A circuit board sits in a recess in a robot's iron frame. Five cable sockets pass through the recess floor to the wet side behind, and this part carries them and closes the opening.

Dimensions are from the middle of the opening.
- The opening is a slot 168 × 40 mm with round ends. The recess is 204 × 86 mm.
- M4 taps in the floor at x = ±30 and ±88, y = ±31. The board stands over the same eight points.
- Sockets at x = 0, ±32 and ±64, y = 0. Each has an M20 thread, a 26 mm flange with an O-ring on the board side, and a 25 mm hexagon nut behind.
- A 1.5 mm rubber sheet lies between this part and the floor.
- Tightness to IP67, and the pull of plugs being fitted and removed.
- 200 a year.

The sockets' O-rings need a smooth, flat face that stays clean in wash water, so I take 3 mm stainless sheet, laser-cut and passivated. Paint would creep under the nuts.

The blank is 192 × 76 mm with 8 mm corners. It drops into the recess with 5 to 6 mm to spare and overlaps the slot by 18 mm along the sides and 12 mm at the ends, which gives the rubber a broad band.

Five 20.5 mm holes let the threads find their places, since the sockets are also fixed to the board. At 32 mm pitch, 11.5 mm of metal remains between holes, and the nuts have 3 mm between their corners. Eight 4.5 mm holes follow the M4 taps. Neighbours are at most 62 mm apart, so the sheet presses the rubber evenly without a folded rim.

The part in CadQuery (millimetres):

```python
"""Socket plate."""

import cadquery as cq


def corners(x, y):
    return [(x, y), (-x, y), (-x, -y), (x, -y)]


BOARD_POINTS = corners(88, 31) + corners(30, 31)
BOARD_LONG = 192
BOARD_WIDE = 76
SOCKET_PLATE_THICK = 3
SOCKET_POINTS = [(32 * k, 0) for k in range(-2, 3)]

result = (
    cq.Workplane("XY")
    .box(BOARD_LONG, BOARD_WIDE, SOCKET_PLATE_THICK, centered=(True, True, False))
    .edges("|Z")
    .fillet(8)
    .faces(">Z")
    .workplane(origin=(0, 0, SOCKET_PLATE_THICK))
    .pushPoints(BOARD_POINTS)
    .hole(4.5)
    .pushPoints(SOCKET_POINTS)
    .hole(20.5)
)
```
